Lower half of a pool robot's sealed motor housing, IP68 at 2 m. Datum: floor, midway between the axles; y rearward, z up; mm.

- Cover: seals at z 132 round a room x −62 to 95, y 20.5 to 143. 3.5 screws: x −44, 16, 77 at y 11.5 and 152; (−71, 62), (−71, 104), (104, 82), (104, 120). Dowels Ø3: (−14, 11.5), (46, 152).
- Gear motor: Ø36, 97 long, along x at y 41, z 106; face x 91.5, pilot Ø22 × 2.5, four M3 on Ø28 for M3 × 25 sealing screws from outside (O-ring under each head), shaft Ø8 leaving rightward through two 8 × 22 × 7 lip seals.
- Pump motor: Ø57 at (−18, 101), down to z 106.
- Board: underside z 112, 2.9 screws at (53 ± 31, 104 ± 29).
- Hull towers: z 125.7 at (−83, 40), (−83, 125), (115, 66), (115, 133); 4.2 screws.
- Below: roller arch, radius 52 about y 130, z 46.
- Carton drops; 20,000 yearly.

The seal seats decide the material. PBT with 30% glass is stiff and hardly swells in water, so the lip seals keep their grip. It is moulded with 3.5 mm walls. A slide forms the seat with stock, which is then bored to size.

That bore is 22 mm and runs right through the wall. The gearbox's pilot enters it from inside and the two seals from outside, so shaft and seals share one axis, and the pilot is the seals' stop. A milled spot face seats the gearbox.

The floor is deep in front, under the gear motor, and steps up to z 100 behind y 67.5 to clear the roller arch.

For the cover there is an O-ring groove 3.8 mm wide and 2.3 mm deep, which squeezes a 3 mm cord by 23%. All cover screws and ears stand outside it, so none of their holes leads into the room. The gearbox's four screw holes do, beside the seals' bore, so these take sealing screws, whose O-rings close on the outer ends of their tubes; plain screws would leak. Ribs tie the cover screws' bosses and the ears to the wall. A cradle with about 0.5 mm of air catches the motor's far end in a drop.

CAD program (build123d, mm):

```python
"""Motor tub."""

import functools
import math
from build123d import *

DRAFT = 0.6
APEX = (41, 106)
BOSS = {2.9: 6, 3.5: 7.5, 4.2: 9}
PILOT = {2.9: 2.3, 3.5: 2.8, 4.2: 3.3}
CLEAR = {2.9: 3.2, 3.5: 3.9, 4.2: 4.6}
BLOCK = (-62, 95, 20.5, 143)  # inside, at the flange
BLOCK_WALL, BLOCK_R, FLANGE_Z, FLANGE_T, FLANGE_W = 3.5, 8, 132, 4, 13
TUB_LOW = 72
TUB_HIGH = 100
TUB_STEP_Y = 64
RING_OFFSET = 3.4
GROOVE_W = 3.8
GROOVE_H = 2.3
GROOVE_Z = FLANGE_Z - GROOVE_H  # the tub's flange lies wholly under the groove's floor
EAR_Z = GROOVE_Z - FLANGE_T
BLOCK_SCREWS = (*((x, y) for x in (-44, 16, 77) for y in (11.5, 152)), (-71, 62), (-71, 104), (104, 82), (104, 120))
BLOCK_EARS = ((-83, 40), (-83, 125), (115, 66), (115, 133))  # the two on the drive's side have sockets for their towers
GEARBOX_X = 91.5
GEARBOX_D = 36
GEARBOX_PCD = 28
SEAT_D = 22
SEAT_X = 110
SPOT_FACE_D = GEARBOX_D + 0.6
BOARD_AT = (53, 104, 112)
BLOCK_DOWELS = ((-14, 11.5), (46, 152))
BOARD_HOLES = tuple((x, y) for x in (-31, 31) for y in (-29, 29))


def tan(degrees):
    return math.tan(math.radians(degrees))


def polar(r, degrees, centre=(0, 0)):
    return centre[0] + r * math.cos(math.radians(degrees)), centre[1] + r * math.sin(math.radians(degrees))


def rounded(plan, radii, z=0, inset=0, least=0.3):
    """Rectangle x0, x1, y0, y1 at height z; radii: one, or those of the front and rear corners."""
    x0, x1, y0, y1 = plan
    front, rear = radii if isinstance(radii, tuple) else (radii, radii)
    with BuildSketch(Plane.XY.offset(z)) as sketch:
        with Locations(((x0 + x1) / 2, (y0 + y1) / 2)):
            Rectangle(x1 - x0 - 2 * inset, y1 - y0 - 2 * inset)
        fillet(sketch.vertices().group_by(Axis.Y)[0], max(front - inset, least))
        fillet(sketch.vertices().group_by(Axis.Y)[-1], max(rear - inset, least))
    return sketch.sketch


def around(x, y, w, l):
    return x - w / 2, x + w / 2, y - l / 2, y + l / 2


def between(first, second):
    """Straight-sided solid between two faces of the same form, their straight edges in pairs that share a plane."""
    first, second = first.face(), second.face()
    walls = [Face(Wire.make_polygon([a @ 0, a @ 1, b @ 1, b @ 0])) if a.geom_type == GeomType.LINE else Face.make_surface_from_curves(a, b)
             for a, b in zip(first.edges(), second.edges())]
    return Solid(Shell([first, *walls, second]))


def facet(corners):
    return Face(Wire.make_polygon(corners))


def pad(plan, radii, start, end, inset=0, draft=DRAFT):
    """Rounded block from z = start to end; it narrows on the way by the draft, or widens if that is negative."""
    lost = abs(end - start) * tan(draft)
    if draft < 0:
        return pad(plan, radii, end, start, inset + lost, -draft)
    face = rounded(plan, radii, start, inset, lost + 0.2).face()
    if not draft:
        return Solid.extrude(face, (0, 0, end - start))
    return Solid.extrude_taper(face if end > start else -face, (0, 0, end - start), draft)


def pins(places, d, start, end, draft=DRAFT, on=Plane.XY, mode=Mode.ADD):
    """Round bosses on the part in hand: diameter d at start, narrowing toward end by the draft."""
    height = abs(end - start)
    stand = dict(rotation=(0 if end > start else 180, 0, 0), align=(Align.CENTER, Align.CENTER, Align.MIN), mode=mode)
    with Locations(*(on.location * Location((x, y, start)) for x, y in places)):
        if draft:
            Cone(d / 2, d / 2 - height * tan(draft), height, **stand)
        else:
            Cylinder(d / 2, height, **stand)


def holes(places, d, start, end, draft=DRAFT, on=Plane.XY):
    """Cored holes in the part in hand, their mouths at start."""
    pins(places, d, start, end, draft, on, Mode.SUBTRACT)


def sharp(shape, way, where=lambda middle: True):
    """A shape's sharp outside (1) or inside (-1) corners; where picks among them by their middles."""
    flanks = {}
    for face in shape.faces():
        for edge in face.edges():
            if edge.length and where(edge @ 0.5):
                flanks.setdefault(edge, []).append((face.normal_at(edge @ 0.5), edge % 0.5))
    return [edge for edge, ((first, along), *other) in flanks.items() if other and way * first.cross(other[0][0]).dot(along) > 0.3]


def across(points, x0, x1, spread=0):
    """A (y, z) outline drawn from x0 to x1; with spread, its ends stand out by that angle toward the top."""
    top = max(z for _, z in points)
    ends = [[(x + way * (z - top) * tan(spread), y, z) for y, z in points] for x, way in ((x0, -1), (x1, 1))]
    return between(*map(facet, ends))


def heading(start, end):
    return math.degrees(math.atan2(end[1] - start[1], end[0] - start[0]))


def flange(start, end):
    return pad(BLOCK, BLOCK_R, start, end, -FLANGE_W)


@functools.cache
def tub_body(inset=0):
    """The tub's outer form with its flange, or with inset the room in it."""
    with BuildPart() as body:
        add(pad(BLOCK, BLOCK_R, FLANGE_Z, TUB_LOW + inset, inset - BLOCK_WALL, 1))
        step, floor = TUB_STEP_Y + BLOCK_WALL - inset, TUB_HIGH + inset
        add(across(((step - 1, 60), (step, floor), (170, floor), (170, 60)), -90, 120), mode=Mode.SUBTRACT)
        fillet(sharp(body.part, -1), BLOCK_WALL / 2 + inset)
        fillet(sharp(body.part, 1, lambda p: p.Z < EAR_Z), 1.5 * BLOCK_WALL - inset)
        if not inset:
            add(flange(GROOVE_Z, EAR_Z))
            fillet(sharp(body.part, -1, lambda p: p.Z < GROOVE_Z - 1), BLOCK_WALL / 2)
        # The wall steps in where the gearbox bears on it
        with BuildPart(mode=Mode.SUBTRACT) as bay:
            add(pad((GEARBOX_X + BLOCK_WALL - 0.1, 130, 0, APEX[0] + GEARBOX_D / 2 - 1), 2.2, EAR_Z + inset, 60, -inset, -DRAFT))
            if not inset:
                fillet(bay.edges().group_by(Axis.Z)[-1], 1.5)
    return body.part


def gearbox_screws(centre=(0, 0)):
    return [polar(GEARBOX_PCD / 2, 45 + 90 * k, centre) for k in range(4)]


def gusset(place, reach, drop):
    """Rib under the tub's flange, square to the nearest wall and in line with a place."""
    x0, x1, y0, y1 = BLOCK
    foot = min(max(place[0], x0), x1), min(max(place[1], y0), y1)
    rib = across(((2, EAR_Z + 1), (2, EAR_Z - drop), (reach, EAR_Z - 1), (reach, EAR_Z + 1)), -1.2, 1.2, DRAFT)
    return Pos(*foot) * Rot(0, 0, heading(foot, place) - 90) * rib


def board_screws():
    return [(BOARD_AT[0] + x, BOARD_AT[1] + y) for x, y in BOARD_HOLES]


boss_z, groove = FLANGE_Z - 14, GROOVE_W / 2
low, high = TUB_LOW + BLOCK_WALL, TUB_HIGH + BLOCK_WALL
with BuildPart() as tub:
    add(tub_body())
    # The groove's outer wall and the stops for the cover stand on the flange, and ribs tie bosses and ears to the wall
    add(pad(BLOCK, BLOCK_R, GROOVE_Z, FLANGE_Z, -RING_OFFSET - groove - 2))
    pins(BLOCK_SCREWS + BLOCK_DOWELS, BOSS[3.5] - 0.3, GROOVE_Z, FLANGE_Z)
    pins(BLOCK_SCREWS, BOSS[3.5] - 0.3, EAR_Z, boss_z)
    for x, y in BLOCK_EARS:
        add(pad(around(x - math.copysign(4, x), y, 22, 14), 6.5, GROOVE_Z, EAR_Z))
    add([*(gusset(place, 8, 14) for place in BLOCK_SCREWS), *(gusset(place, 14.5, 16) for place in BLOCK_EARS)])
    pins(BLOCK_EARS[2:], BOSS[4.2] + 3.6, EAR_Z, EAR_Z - 2.5)
    holes(BLOCK_EARS[2:], BOSS[4.2] + 0.5, EAR_Z - 2.5, EAR_Z, 6)
    # Boss for the seals, with the tubes for the gearbox's screws
    pins([APEX], SEAT_D + 6.4, GEARBOX_X + 2, SEAT_X, on=Plane.YZ)
    pins(gearbox_screws(APEX), 7.4, GEARBOX_X + 2, SEAT_X, on=Plane.YZ)
    add(tub_body(BLOCK_WALL), mode=Mode.SUBTRACT)
    # The gearbox bears on a spot face, and its pilot enters the seals' own bore and is their stop
    holes([APEX], SPOT_FACE_D, GEARBOX_X - 1, GEARBOX_X, 0, Plane.YZ)
    holes([APEX], SEAT_D, SEAT_X, GEARBOX_X - 1, 0, Plane.YZ)
    holes([APEX], SEAT_D + 0.6, SEAT_X, SEAT_X - 0.9, 20, Plane.YZ)
    holes(gearbox_screws(APEX), 3.2, GEARBOX_X - 1, SEAT_X, 0, Plane.YZ)
    # Groove for a 3 mm O-ring
    with BuildSketch(Plane.XY.offset(FLANGE_Z)):
        add(rounded(BLOCK, BLOCK_R, inset=-RING_OFFSET - groove))
        add(rounded(BLOCK, BLOCK_R, inset=-RING_OFFSET + groove), mode=Mode.SUBTRACT)
    extrude(amount=-GROOVE_H, mode=Mode.SUBTRACT)
    holes(BLOCK_SCREWS, PILOT[3.5] + 0.2, FLANGE_Z, boss_z, 0.5)
    holes(BLOCK_EARS, CLEAR[4.2], GROOVE_Z, EAR_Z)
    holes(BLOCK_DOWELS, 3.2, FLANGE_Z, FLANGE_Z - 4)
    # Bosses for the board, and a cradle that catches the drive motor's can in a knock
    pins(board_screws(), BOSS[2.9], high - 0.5, BOARD_AT[2])
    holes(board_screws(), PILOT[2.9] + 0.1, BOARD_AT[2], high - 0.5, 0.5)
    with BuildPart():
        add(pad(around(10, APEX[0], 2.2, 28), 0.5, low - 0.5, APEX[1] - 13))
        holes([APEX], GEARBOX_D + 0.8, 5, 15, 0, Plane.YZ)

result = tub.part
```
